A 59 g toy quadcopter is built on this piece and lands on it. Datum: craft's axis, floor z 0, mm.
- Four motors, 7 across, 16 long, on a 72 square, shafts up, front faces at z 19.5. Two 0.6 leads leave each lower end.
- Circuit board, 30 square, underside z 33, 1.6 holes at x ±12.5; a power switch on it at (-11.7, -11.7), pressed from above.
- Dome: two 3.3 posts ending at z 39, x ±20.5, drilled for 1.4 screws from below.
- Foam body on z 18: 40 square well, grooves at x ±20.5, 7 across at the foot and 6.2 at the top, 2 wide slots along y to radius 27.2, 45.6 ducts round the motors, and a groove at y 7.5 that brings an LED strip's three 0.6 leads in from the +x side.
- Battery bay, 55 round with a 20 wide tongue to x 38.5, joint at z 13; 1.6 holes on a 14 x 40 rectangle turned 135°, seats at z 11.8.
- Contact board, top z 15; 1.6 holes at (10.6, -10.4) and (21, -5.3), turned likewise.
- Load: 17 N upward under one motor.
- 200,000 a year.

One ABS moulding keeps the four motor axes true to each other. It parts at z 13, and every seat opens up or down, so the mould needs no slides.

Each motor enters its pod from below and thrust seats it against a 1 mm top. The bore is 6.95 mm there for a light press fit; a slit leg bears on the can and hooks 0.4 mm under it. The pod runs on down to z 0 as the foot.

The arms are 5 mm wide to spare the airflow, with 6.8 mm sleeves at the root. At the hub's wall 17 N x 23.4 mm on about 16.3 mm³ gives 24 MPa, against about 40 MPa at yield. The leads lie in a 1.6 mm channel underneath.

Two 6 mm towers take the dome's posts in cups and are hollow for the screwdriver. Two fins enter the foam's slots, so it can't turn. A square rib round the hatch ties the arms' roots together.

The part in FreeCAD (millimetres):

```python
"""Frame."""

import math
import FreeCAD as App
import Part
from FreeCAD import Vector

ROTOR_PITCH = 72
ARM_R = ROTOR_PITCH / math.sqrt(2)
ARM_ANGLES = (45, 135, 225, 315)
DRAFT = 1
FINE_DRAFT = 0.6  # slender posts, ribs and bores
ARM_DRAFT = 2
WALL = 1  # ABS mouldings
SIDE_WALL = 1.1  # their upright walls
PLAY = 0.2
LEAD_IN = 0.3
BELLY_Z = 18
BUTTON_ANGLE = 225
SEAM_Z = 13  # frame on battery bay
HUB_D = 55
TONGUE_X, TONGUE_W, TONGUE_BLEND = 28.5, 20, 4  # covers the strip's lead
PLATE_T = 1.1
HATCH, HATCH_CORNER_R = 32, 8  # opening under the board
BRACE, BRACE_T, BRACE_H, BRACE_CORNER_R = 35.4, 1.2, 4.5, 7  # square rib round it, which ties the arms' roots together
PLATE_WINDOW_W = 5.4
PLATE_WINDOWS = ((21.5, -8, 7, 90), (-21.5, 8, 7, 90), (6.5, -21.8, 9, 0))  # x, y, length, angle
ARM_W, ARM_TOP_Z = 5, 17.8
CHANNEL_W, CHANNEL_TOP_Z = 1.6, 14.6  # for the motor leads
GRIP_XS, GRIP_D, GRIP_GAP = (31, 43), 1.2, 1.1  # ribs that pinch the pair of leads in the channel
SLEEVE_W, SLEEVE_TOP_Z, SLEEVE_END = 6.8, 17.9, 35
SLEEVE_BLEND = 1.2  # takes the notch out of the step
GUSSET_W, GUSSET_END = 5.6, 19.5  # carries each arm's root on under that rib
POD_D, POD_TOP_Z = 9.6, 20.5
COLLAR_D, COLLAR_EDGE_R = 9.9, 0.6
EAR_SPAN, EAR_W, EAR_TOP_Z = 12, 4, 19.5
SLIT_W, SLIT_TOP_Z = 1.3, 16.5
CHEEK_L, CHEEK_GAP, CHEEK_Z, CHEEK_R = 7.6, 2.7, 0.5, 1.5  # wire duct on the arm's side of the pod
POD_BORE, POD_EYE = 6.95, 5.2  # seat for a 7 x 16 coreless motor under the pod's top
NOTCH_Z = 3.5  # the leads pass under the motor into the duct
NIB_R, NIB_Z, NIB_ANGLE = 2, 5, 130  # two nibs centre the can's rear; shallow enough to strip off the core pin
LEG_PRELOAD = 0.2  # the outer leg springs so far on the can
HOOK_W, HOOK_H, HOOK_RAMP, HOOK_CORNER_R = 2.8, 0.4, 25, 0.5  # its barb under the can's rim and the brush cap
TOWER_X, TOWER_D, TOWER_BORE, TOWER_Z = 20.5, 6, 4, 39  # carry the dome; the bore takes a PH0 driver
KEY_R, KEY_H, KEY_NOSE = 27, 11, 2  # two fins that, with the towers, keep the disc from turning
POST_X, POST_BORE = 12.5, 1.4  # carry the board
REST_Y, REST_L = 13.4, 3.8  # ribs under the board's other two edges
CORNER_REST_R = 18  # and one under the switch
RIB_T = 1.2
SCREW_L = 5
PILOT_D, CLEAR_D, BOSS_D = 1.1, 1.6, 3.3
SPIGOT_H, CUP_LEAD_IN = 1.2, 0.5  # each boss enters a cup on its mate
WEB = 1  # under a screw's head
PACK_ANGLE = 135
BAY_SCREWS = (14, 40)  # along and across the battery
HEADER_H = 2
LINK_X = 15.1
LINK_Y = -8.1
LINK_Z = SEAM_Z - WALL + PLAY + HEADER_H
LINK_SCREW, LINK_PEG, LINK_REST = (-4.5, -2.3), (5.9, 2.8), (5, -3.3)  # on the contact board, from its middle
LINK_PEG_D = 1.5
MOTOR_D = 7
MOTOR_L = 16
MOTOR_Z = POD_TOP_Z - WALL
HOOK_Z = MOTOR_Z - MOTOR_L - PLAY
BOARD_T = 0.8
BOARD_Z = 33
ORIGIN, X_DIR, Z_DIR = Vector(0, 0, 0), Vector(1, 0, 0), Vector(0, 0, 1)


def lean(height, angle=DRAFT):
    """How far a drafted wall moves over that height."""
    return height * math.tan(math.radians(angle))


def polar(radius, angle):
    return radius * math.cos(math.radians(angle)), radius * math.sin(math.radians(angle))


def around(shape, radius=0, angles=ARM_ANGLES):
    """Copies of a shape, moved out along x and turned about the craft's axis."""
    return [shape.translated(Vector(radius, 0, 0)).rotated(ORIGIN, Z_DIR, angle) for angle in angles]


def rectangle(length, width, corner_r, z):
    """A level rectangle about the z axis, with round corners if corner_r is not 0."""
    x, y = length / 2, width / 2
    if not corner_r:
        return Part.makePolygon([Vector(-x, -y, z), Vector(x, -y, z), Vector(x, y, z), Vector(-x, y, z), Vector(-x, -y, z)])
    r = corner_r
    return Part.Wire([
        Part.makeLine(Vector(-x + r, -y, z), Vector(x - r, -y, z)),
        Part.makeCircle(r, Vector(x - r, -y + r, z), Z_DIR, 270, 360),
        Part.makeLine(Vector(x, -y + r, z), Vector(x, y - r, z)),
        Part.makeCircle(r, Vector(x - r, y - r, z), Z_DIR, 0, 90),
        Part.makeLine(Vector(x - r, y, z), Vector(-x + r, y, z)),
        Part.makeCircle(r, Vector(-x + r, y - r, z), Z_DIR, 90, 180),
        Part.makeLine(Vector(-x, y - r, z), Vector(-x, -y + r, z)),
        Part.makeCircle(r, Vector(-x + r, -y + r, z), Z_DIR, 180, 270),
    ])


def block(length, width, z, height, draft, corner_r=0, x=0):
    """A drafted block with its middle at x. It has its full size at z; a negative height hangs down."""
    inset = lean(abs(height), draft)
    tip_r = corner_r - inset if corner_r else 0
    root = rectangle(length, width, corner_r, z)
    tip = rectangle(length - 2 * inset, width - 2 * inset, tip_r, z + height)
    return Part.makeLoft([root, tip], True, True).translated(Vector(x, 0, 0))


def plate(points, width):
    """An upright plate about y = 0 from (x, z) corners."""
    corners = [Vector(x, -width / 2, z) for x, z in points]
    return Part.Face(Part.makePolygon(corners + corners[:1])).extrude(Vector(0, width, 0))


def slot(x, y, length, width, angle=0):
    """A round-ended opening through the hub's plate."""
    r, end = width / 2, (length - width) / 2
    outline = Part.Wire([
        Part.makeLine(Vector(-end, -r, 0), Vector(end, -r, 0)),
        Part.makeCircle(r, Vector(end, 0, 0), Z_DIR, -90, 90),
        Part.makeLine(Vector(end, r, 0), Vector(-end, r, 0)),
        Part.makeCircle(r, Vector(-end, 0, 0), Z_DIR, 90, 270),
    ])
    body = Part.Face(outline).extrude(Vector(0, 0, PLATE_T))
    return body.rotated(ORIGIN, Z_DIR, angle).translated(Vector(x, y, BELLY_Z - PLATE_T))


def peg(d, height, angle=FINE_DRAFT):
    """A drafted round that is d across at its tip. Its root is on z = 0; a negative height hangs down."""
    root = d / 2 + lean(abs(height), angle)
    if height > 0:
        return Part.makeCone(root, d / 2, height)
    return Part.makeCone(d / 2, root, -height, Vector(0, 0, height))


def turned(*points):
    """A solid of revolution from (radius, z) corners."""
    corners = [Vector(r, 0, z) for r, z in points]
    return Part.Face(Part.makePolygon(corners + corners[:1])).revolve(ORIGIN, Z_DIR, 360)


def lead_in(d, size=LEAD_IN):
    """The chamfer at the mouth of a bore that opens upward at z = 0."""
    return Part.makeCone(d / 2 - LEAD_IN, d / 2 + size, LEAD_IN + size, Vector(0, 0, -LEAD_IN - size))


def spigot(d, height, angle=FINE_DRAFT):
    """A peg with a chamfered tip."""
    r, up = d / 2, math.copysign(1, height)
    return turned((0, 0), (r + lean(abs(height) - LEAD_IN, angle), 0), (r, height - up * LEAD_IN), (r - LEAD_IN, height), (0, height))


def cup():
    """The seat of a boss's tip, down from z = 0."""
    r = (BOSS_D + PLAY) / 2
    return turned((0, 0), (r + CUP_LEAD_IN, 0), (r, -CUP_LEAD_IN), (r, -SPIGOT_H), (0, -SPIGOT_H))


def pilot(depth):
    """A tapping screw's drafted hole, down from z = 0."""
    return peg(PILOT_D - lean(depth, FINE_DRAFT), -depth).fuse(lead_in(PILOT_D))


def hub_outline(inset, z):
    """Plan of the hub and of the bay's pan, at their seam."""
    r, half, blend = HUB_D / 2 - inset, TONGUE_W / 2 - inset, TONGUE_BLEND + inset
    y = half + blend
    x = math.sqrt((r + blend) ** 2 - y ** 2)  # centres of the blends are at x, +-y
    angle = math.degrees(math.atan2(y, x))
    root_x, root_y = polar(r, angle)
    mid_x, mid_y = polar(blend, 135 - angle / 2)
    return Part.Wire([
        Part.Arc(Vector(root_x, root_y, z), Vector(-r, 0, z), Vector(root_x, -root_y, z)).toShape(),
        Part.Arc(Vector(root_x, -root_y, z), Vector(x + mid_x, -y + mid_y, z), Vector(x, -half, z)).toShape(),
        Part.makeLine(Vector(x, -half, z), Vector(TONGUE_X, -half, z)),
        Part.Arc(Vector(TONGUE_X, -half, z), Vector(TONGUE_X + half, 0, z), Vector(TONGUE_X, half, z)).toShape(),
        Part.makeLine(Vector(TONGUE_X, half, z), Vector(x, half, z)),
        Part.Arc(Vector(x, half, z), Vector(x + mid_x, y - mid_y, z), Vector(root_x, root_y, z)).toShape(),
    ])


def hub_body(inset, top):
    """The drafted hub from the seam up."""
    return Part.makeLoft([hub_outline(inset, SEAM_Z), hub_outline(inset + lean(top - SEAM_Z), top)], True, True)


def arm_section(width, top, x):
    """Across an arm: a round back on two short flanks that lean in."""
    y, rise = polar(width / 2, ARM_DRAFT)
    shoulder_z = top - width / 2 + rise
    foot = y + lean(shoulder_z - SEAM_Z, ARM_DRAFT)
    left, right = Vector(x, -y, shoulder_z), Vector(x, y, shoulder_z)
    flanks = Part.makePolygon([left, Vector(x, -foot, SEAM_Z), Vector(x, foot, SEAM_Z), right])
    return Part.Wire(flanks.Edges + [Part.Arc(right, Vector(x, 0, top), left).toShape()])


def frame_arm():
    """One arm along x, from inside the hub: the root sleeve, its blend, and the bar."""
    sleeve, bar = (SLEEVE_W, SLEEVE_TOP_Z), (ARM_W, ARM_TOP_Z)
    return Part.makeLoft([arm_section(*sleeve, HUB_D / 4), arm_section(*sleeve, SLEEVE_END - SLEEVE_BLEND / 2),
                          arm_section(*bar, SLEEVE_END + SLEEVE_BLEND / 2), arm_section(*bar, ARM_R)], True, True)


def frame_pod():
    """One motor pod about its own axis, still solid, with the arm toward -x. Its lower end is the foot."""
    cheeks = block(CHEEK_L, ARM_W, SEAM_Z, CHEEK_Z - SEAM_Z, FINE_DRAFT, x=-CHEEK_L / 2)
    cheeks = cheeks.makeFillet(CHEEK_R, [e for e in cheeks.Edges
                                         if e.CenterOfMass.z < CHEEK_Z + 0.01 and e.CenterOfMass.x < -CHEEK_L + 0.5])
    cheeks = cheeks.cut(block(3 * CHEEK_L, CHEEK_GAP + 2 * lean(SEAM_Z, FINE_DRAFT), 0, SEAM_Z, FINE_DRAFT))
    foot = peg(POD_D - 2 * lean(SEAM_Z, FINE_DRAFT), -SEAM_Z).translated(Vector(0, 0, SEAM_Z))
    foot = foot.makeFillet(LEAD_IN, [e for e in foot.Edges if e.CenterOfMass.z < 0.01])
    collar = peg(COLLAR_D, POD_TOP_Z - SEAM_Z).translated(Vector(0, 0, SEAM_Z))
    collar = collar.makeFillet(COLLAR_EDGE_R, [e for e in collar.Edges if e.CenterOfMass.z > POD_TOP_Z - 0.01])
    ears = block(EAR_W, EAR_SPAN, SEAM_Z, EAR_TOP_Z - SEAM_Z, DRAFT, 0.5)  # ears that stiffen the ends of the slits
    return foot.fuse(collar).fuse(cheeks).fuse(ears).removeSplitter()


def pod_window():
    """Through the pod's top and down to the barb. Its outer face is the flat with which the leg bears on the can."""
    grow = lean(POD_TOP_Z - HOOK_Z)
    flat = MOTOR_D / 2 - LEG_PRELOAD
    window = block(HOOK_W + 2 * grow, HOOK_W + 2 * (HOOK_CORNER_R + grow), POD_TOP_Z, HOOK_Z - POD_TOP_Z, DRAFT,
                   HOOK_CORNER_R + grow, flat - HOOK_W / 2)
    return window.fuse(Part.makeCylinder(POD_EYE / 2, WALL, Vector(0, 0, MOTOR_Z))).removeSplitter()


def pod_bore():
    """The motor's seat, open downward: the can's front is a light press fit; its rear lies between two nibs and the slit outer leg, which snaps under it."""
    r, tip = POD_BORE / 2, MOTOR_D / 2 - LEG_PRELOAD - HOOK_H
    mouth = r + lean(MOTOR_Z, FINE_DRAFT)
    bore = turned((0, MOTOR_Z), (r, MOTOR_Z), (mouth, LEAD_IN), (mouth + LEAD_IN, 0), (0, 0))
    for side in (1, -1):
        bore = bore.cut(Part.makeSphere(NIB_R, Vector(*polar(MOTOR_D / 2 + NIB_R, side * NIB_ANGLE), NIB_Z)))
    bore = bore.cut(plate([(tip, MOTOR_Z), (tip, HOOK_Z - 0.4), (tip + 1, HOOK_Z - 0.4 - 1 / lean(1, HOOK_RAMP)), (tip + 1, MOTOR_Z)], HOOK_W))
    slit = block(SLIT_W + 2 * lean(SLIT_TOP_Z, FINE_DRAFT), 2 * POD_D, 0, SLIT_TOP_Z, FINE_DRAFT)
    notch = block(CHEEK_L, CHEEK_GAP, 0, NOTCH_Z, FINE_DRAFT, x=-CHEEK_L / 2)
    return bore.fuse(slit).fuse(notch).removeSplitter()


def frame_room():
    """What is hollow under the hub and the arms."""
    ceiling = BELLY_Z - PLATE_T
    gusset = block(HUB_D / 2, GUSSET_W, ceiling, SEAM_Z - ceiling, DRAFT, x=GUSSET_END + HUB_D / 4)
    knee_z = CHANNEL_TOP_Z - 0.5
    gusset = gusset.cut(plate([(GUSSET_END - 2.5, knee_z + 1), (GUSSET_END + 5, knee_z - 2), (GUSSET_END - 2.5, knee_z - 2)], 2 * GUSSET_W))
    channel = Part.Face(arm_section(CHANNEL_W, CHANNEL_TOP_Z, HUB_D / 4)).extrude(Vector(ARM_R - POD_D / 2 - 0.1 - HUB_D / 4, 0, 0))
    for x in GRIP_XS:
        for side in (1, -1):
            channel = channel.cut(Part.makeCylinder(GRIP_D / 2, CHANNEL_TOP_Z - SEAM_Z, Vector(x, side * (GRIP_GAP + GRIP_D) / 2, SEAM_Z)))
    room = hub_body(SIDE_WALL, ceiling)
    room = room.cut(around(gusset))
    return room.multiFuse(around(channel)).removeSplitter()


def bay_screw_places():
    turn = App.Rotation(Z_DIR, PACK_ANGLE)
    along, across = BAY_SCREWS
    return [turn.multVec(Vector(i * along / 2, j * across / 2, 0)) for i in (-1, 1) for j in (-1, 1)]


def link_place(at, z):
    """A point of the contact board, in the craft."""
    return App.Rotation(Z_DIR, PACK_ANGLE).multVec(Vector(LINK_X + at[0], LINK_Y + at[1], z))


def frame_key():
    """A fin on the hub's plate, along x, with a sloped nose that finds its slot in the foam."""
    start = HATCH / 2 + PLAY
    key = block(KEY_R - start, RIB_T + 2 * lean(KEY_H), BELLY_Z, KEY_H, DRAFT, x=(start + KEY_R) / 2)
    top = BELLY_Z + KEY_H
    return key.cut(plate([(KEY_R - KEY_NOSE - 1, top + 1), (KEY_R + 1, top - KEY_NOSE - 1), (KEY_R + 1, top + 1)], 4 * RIB_T))


ceiling = BELLY_Z - PLATE_T
towers, posts = (TOWER_X, -TOWER_X), (POST_X, -POST_X)
rib_root = RIB_T + 2 * lean(BOARD_Z - BELLY_Z, FINE_DRAFT)

# hub, arms and pods
frame = hub_body(0, BELLY_Z)
frame = frame.multiFuse(around(frame_arm())).removeSplitter()
frame = frame.multiFuse(around(frame_pod(), ARM_R)).removeSplitter()
frame = frame.cut(frame_room())
frame = frame.cut(around(pod_bore(), ARM_R))
frame = frame.cut(around(pod_window(), ARM_R)).removeSplitter()

# hatch for the leads and plugs
hatch = Part.Face(rectangle(HATCH, HATCH, HATCH_CORNER_R, ceiling)).extrude(Vector(0, 0, PLATE_T))
for side in (1, -1):
    hatch = hatch.cut(slot(side * HATCH / 2, 0, HATCH - 2 * POST_X + BOSS_D + 2, BOSS_D + 2))
frame = frame.cut(hatch)
for x, y, length, angle in PLATE_WINDOWS:
    frame = frame.cut(slot(x, y, length, PLATE_WINDOW_W, angle))
frame = frame.cut(slot(TONGUE_X + 3, -2, 11, 7, 90))
brace = block(BRACE, BRACE, BELLY_Z, BRACE_H, FINE_DRAFT, BRACE_CORNER_R)
brace = brace.cut(block(BRACE - 2 * BRACE_T, BRACE - 2 * BRACE_T, BELLY_Z + BRACE_H, -BRACE_H, FINE_DRAFT, HATCH_CORNER_R))
frame = frame.fuse(brace).removeSplitter()

# towers for the dome, posts and rests for the board
for x in towers:
    frame = frame.fuse(peg(TOWER_D, TOWER_Z + SPIGOT_H - BELLY_Z).translated(Vector(x, 0, BELLY_Z)))
for x in posts:
    frame = frame.fuse(peg(BOSS_D, BOARD_Z - BELLY_Z).translated(Vector(x, 0, BELLY_Z)))
frame = frame.removeSplitter()
for side in (1, -1):
    frame = frame.fuse(block(TOWER_X - POST_X, rib_root, BELLY_Z, BRACE_H, FINE_DRAFT, x=side * (TOWER_X + POST_X) / 2))
frame = frame.removeSplitter()
for angle, radius in ((90, REST_Y), (270, REST_Y), (BUTTON_ANGLE, CORNER_REST_R)):
    rest = block(REST_L, rib_root, ceiling, BOARD_Z - ceiling, FINE_DRAFT, x=radius + REST_L / 2)
    frame = frame.fuse(rest.rotated(ORIGIN, Z_DIR, angle))
frame = frame.removeSplitter()
frame = frame.multiFuse(around(frame_key(), angles=(90, 270))).removeSplitter()
for x in towers:
    frame = frame.cut(peg(TOWER_BORE, TOWER_Z - WEB - ceiling).translated(Vector(x, 0, ceiling)))
    frame = frame.cut(cup().translated(Vector(x, 0, TOWER_Z + SPIGOT_H)))
    frame = frame.cut(Part.makeCylinder(CLEAR_D / 2, SPIGOT_H + WEB, Vector(x, 0, TOWER_Z - WEB)))
for x in posts:
    frame = frame.cut(peg(POST_BORE, BOARD_Z - SCREW_L - ceiling).translated(Vector(x, 0, ceiling)))
    frame = frame.cut(pilot(SCREW_L).translated(Vector(x, 0, BOARD_Z)))

# bosses for the bay
for place in bay_screw_places():
    frame = frame.fuse(spigot(BOSS_D, SEAM_Z - SPIGOT_H - ceiling).translated(place + Vector(0, 0, ceiling))).removeSplitter()
    hole = pilot(BELLY_Z - SEAM_Z + SPIGOT_H).rotated(ORIGIN, X_DIR, 180)
    frame = frame.cut(hole.translated(place + Vector(0, 0, SEAM_Z - SPIGOT_H)))

# boss, peg and rest for the contact board
seat = LINK_Z + BOARD_T
frame = frame.fuse(peg(BOSS_D, seat - ceiling).translated(link_place(LINK_SCREW, ceiling)))
frame = frame.fuse(peg(BOSS_D - 0.1, seat + SCREW_L + WALL - ceiling).translated(link_place(LINK_SCREW, ceiling))).removeSplitter()
frame = frame.cut(pilot(SCREW_L).rotated(ORIGIN, X_DIR, 180).translated(link_place(LINK_SCREW, seat)))
for at in (LINK_PEG, LINK_REST):
    frame = frame.fuse(peg(LINK_PEG_D + 1, seat - ceiling).translated(link_place(at, ceiling)))
frame = frame.fuse(spigot(LINK_PEG_D, -BOARD_T - 2 * LEAD_IN).translated(link_place(LINK_PEG, seat)))

result = frame.removeSplitter()
Part.show(result)
```
